In a motor's holding brake a friction disc must turn with the shaft and yet slide along it. This hub joins the two. Datum: its front end, against a shoulder on the shaft with an R0.5 fillet, z = 0.

- Shaft seat 25.015 mm; a parallel key 8 wide stands 3 above it from z = 1 to 15. A circlip at z = 17.5 holds the hub.
- Disc: phenolic compound, 5 thick, at z = 9 to 14; sliding travel under 0.5. Its friction band begins at 78 mm diameter. Its opening clears the spline by 0.06 on each flank and by 0.25 at tips and roots; a thinner web and a lead-in on each side leave 2.9 of full profile.
- A fixed plate with a 58 mm bore surrounds the hub in front of the disc, an armature with a 55 mm bore behind it.
- The assembled brake is slid on from the rear, over a bearing 47 mm across that is already on the shaft. The disc has to find the hub blind, while the brake's coil holds the brake open and the shaft is turned slowly.
- Torque up to 20 N m, either way, with little free play.
- 10,000 a year.

Since the disc must pass a 47 mm bearing, its opening has to be larger than that, so the hub's spline starts at a 48 mm root. The armature's 55 mm bore limits the tips to 54 mm. Between them stand twelve straight teeth, 6 mm wide. At 20 N m their flat flanks, which meet the phenolic over 1.7 mm of height and 2.9 mm of length, press on it with about 13 MPa if all share the load.

Spline and keyway run straight along the axis, so the hub is pressed from powder and sintered, then bored, reamed and faced to length for the circlip. Only the last 9.5 mm carries teeth; the rest is a 38 mm neck.

At the rear the teeth rise on a 4 mm cone, which centres the disc blind. The cone can't turn the disc into line: tooth may meet tooth until the slowly turning shaft brings the hub's teeth to the disc's gaps. Full height is reached before the middle of the disc.

Sintered steel is brittle, so the bore is only a light press fit and the keyway's corners have a radius of 0.7 mm. A chamfer at the front clears the fillet at the shaft's shoulder.

CAD program (CadQuery, mm):

```python
"""Brake hub."""

import math

import cadquery as cq

SPLINES = 12
SPLINE_ROOT = 48
SPLINE_TIP = 54
SPLINE_W = 6
SPLINE_R = 0.6
SPLINE_L = 9.5
SPLINE_LEAD_IN = 4
BRAKE_HUB_L = 17.5
BRAKE_HUB_NECK = 38
HUB_KEYWAY = 3.3
HUB_KEY_PLAY = 0.05
HUB_KEYWAY_R, HUB_LEAD_IN = 0.7, 0.7  # the keyway's corners are as round as the key's chamfers allow; the lead-in clears the shaft's unground fillet
KEY_W = 8
SMALL_EDGE = 0.3
HUB_SEAT_D = 25


def polar(radius, angle):
    return radius * math.cos(angle), radius * math.sin(angle)


def spline():
    """Outline of the straight-sided spline."""
    root, tip = SPLINE_ROOT / 2, SPLINE_TIP / 2
    at_root, at_tip = math.asin(SPLINE_W / 2 / root), math.asin(SPLINE_W / 2 / tip)
    pitch = 2 * math.pi / SPLINES
    teeth = cq.Workplane("XY", origin=(0, 0, BRAKE_HUB_L - SPLINE_L)).moveTo(*polar(root, -at_root))
    for i in range(SPLINES):
        a = i * pitch
        teeth = (
            teeth.lineTo(*polar(tip, a - at_tip))
            .threePointArc(polar(tip, a), polar(tip, a + at_tip))
            .lineTo(*polar(root, a + at_root))
            .threePointArc(polar(root, a + pitch / 2), polar(root, a + pitch - at_root))
        )
    return teeth.close()


def hub_keyway():
    return (
        cq.Workplane("XY")
        .box(HUB_SEAT_D / 2 + HUB_KEYWAY, KEY_W + HUB_KEY_PLAY, BRAKE_HUB_L, centered=(False, True, False))
        .edges("|Z")
        .fillet(HUB_KEYWAY_R)
    )


def spline_cone():
    """Corners (r, z) of the lead-in, on which the hub's teeth rise from nothing."""
    return [(SPLINE_ROOT / 2 - SMALL_EDGE, BRAKE_HUB_L), (SPLINE_TIP / 2 + SMALL_EDGE, BRAKE_HUB_L - SPLINE_LEAD_IN - SMALL_EDGE)]


teeth = spline().extrude(SPLINE_L).edges("|Z").fillet(SPLINE_R)
lead_in = (
    cq.Workplane("XZ")
    .polyline([*spline_cone(), (SPLINE_TIP, BRAKE_HUB_L)])
    .close()
    .revolve(360, (0, 0), (0, 1))
)

hub = (
    cq.Workplane("XY")
    .circle(BRAKE_HUB_NECK / 2)
    .extrude(BRAKE_HUB_L)
    .union(teeth)
    .cut(lead_in)
    .faces("<Z")
    .workplane(origin=(0, 0, 0))
    .cskHole(HUB_SEAT_D, HUB_SEAT_D + 2 * HUB_LEAD_IN, 90)
    .cut(hub_keyway())
)

result = hub
```
